For the back pad of a gym seat we need the stiff board inside the upholstery, 200 a year.

The finished pad's outline is fixed by the sewn cover, which is 1 mm thick: 920 mm tall and 316 mm wide, narrowing to about 255 mm some 600 mm up from the bottom edge. Foam is glued to the board's front. The cover's edge wraps 15 mm onto its back and is held there by 12 mm staples.

The pad is screwed to two steel tabs, 6 mm thick, with M8 x 20 screws that enter from behind. They are 70 mm to each side of the centreline, at 143 and 743 mm from the pad's bottom edge. The threads sit in pronged T-nuts with an 11 mm barrel, 10 mm across, and a 22 x 1.5 mm flange. Nothing hard may be felt through the foam. Leaning users push with up to 800 N.

Plywood holds staples and T-nuts, and a router can cut this outline with no tooling. The board follows the pad's outline 1 mm inside, to leave room for the cover: 918 x 314 mm.

Thickness is 15 mm. The screws come 14 mm into the board, so they stop short of the foam, and the staples go in about 10 mm after the cover. For strength, I take the whole 800 N midway between the tabs, 600 mm apart. That is 120 N·m, or about 10 MPa in the board.

Four 10 mm holes take the T-nuts' barrels. Each has a seat in the front face, 23 mm across and 1.5 mm deep, so that the flange lies flush under the foam. From the front, the screws pull the flanges into the wood and can't draw them out. The holes are well inside the edge, clear of the staples.

The model, in CadQuery:

```python
"""Back board."""

import cadquery as cq

SIDES = (-1, 1)
TAB_HOLES = 140
TAB_AT = (400, 1000)
BACK_PAD = [(158, 0, 50), (158, 432, 100), (118, 602, 350), (156, 764, 150), (156, 920, 55)]
BACK_PAD_AT = 257
BOARD_T = 15
VINYL = 1
T_NUT_D = 10
T_FLANGE_T = 1.5
T_SEAT_D = 23
BACK_SCREWS = [(side * TAB_HOLES / 2, at - BACK_PAD_AT) for at in TAB_AT for side in SIDES]


def rounded(corners):
    """A polygon from x, y and corner radius."""
    points = [corner[:2] for corner in corners]
    face = cq.Sketch().polygon(points + points[:1])
    for x, y, radius in corners:
        if radius:
            face.reset().vertices(cq.selectors.NearestToPointSelector((x, y, 0))).fillet(radius)
    return face.reset()


def mirrored(half):
    return half + [(-x, y, radius) for x, y, radius in reversed(half)]


outline = rounded(mirrored(BACK_PAD)).wires().val()

result = (
    cq.Workplane("XY")
    .add(outline)
    .toPending()
    .offset2D(-VINYL)
    .extrude(BOARD_T)
    .faces(">Z")
    .workplane(origin=(0, 0, BOARD_T))
    .pushPoints(BACK_SCREWS)
    .cboreHole(T_NUT_D, T_SEAT_D, T_FLANGE_T)
)
```
